- Connects a lift actuator's forked end to a steel plate. There is one at each end of two actuators, so 1,600 a year.
- Fork: 30 mm over its two flats, with an 11 mm gap. The plate in the gap is 9.53 mm thick.
- Holes in fork and plate: 10.1 mm.
- Force: 2,500 N in use, 3,000 N at peak, in either direction. The joint swings through small angles a few times an hour.
- It must not work loose by vibration, and a fitter must be able to take it out with simple tools from one side and above.
- Outdoors, with rain and dust.

The holes call for a 10 mm pin. At 3,000 N in double shear it sees 3,000 / (2 × 78.5 mm²) = 19 MPa. Bending governs: 1,500 N on a lever of 7.9 mm gives 12 N m, or 120 MPa, which C45 carries.

A head of 16 × 3 mm stops the pin on one side. On the other, a groove of 8 mm diameter and 1.1 mm width takes a standard spring clip, which pulls off with pliers. The groove starts 30.3 mm under the head, so the 30 mm fork keeps 0.3 mm of play and can swing. The groove lies outside the fork, where the pin no longer bends.

Another 2.9 mm of pin beyond the groove backs the clip, with a small chamfer to find the holes. Head, shank and groove are turned from one bar in a single set-up, then zinc plated.

The part in OpenSCAD (millimetres):

```openscad
// Clevis pin. z = 0 under its head; the groove takes a DIN 6799 8 clip.

$fn = 96;

lead_in = 0.5;
clevis_pin = 10;
pin_head = [16, 3];
pin_end = 4;
clip_d = 8;  // DIN 6799 8
clip_groove = 1.1;
clevis_flats = 30;

pin_groove = clevis_flats + 0.3;

r = clevis_pin / 2;
head_r = pin_head[0] / 2;
head_t = pin_head[1];
groove = -pin_groove;
end = -pin_groove - pin_end;

rotate_extrude()
    polygon([
        [0, head_t],
        [head_r - lead_in, head_t],
        [head_r, head_t - lead_in],
        [head_r, 0],
        [r, 0],
        [r, groove],
        [clip_d / 2, groove],
        [clip_d / 2, groove - clip_groove],
        [r, groove - clip_groove],
        [r, end + lead_in],
        [r - lead_in, end],
        [0, end]
    ]);
```
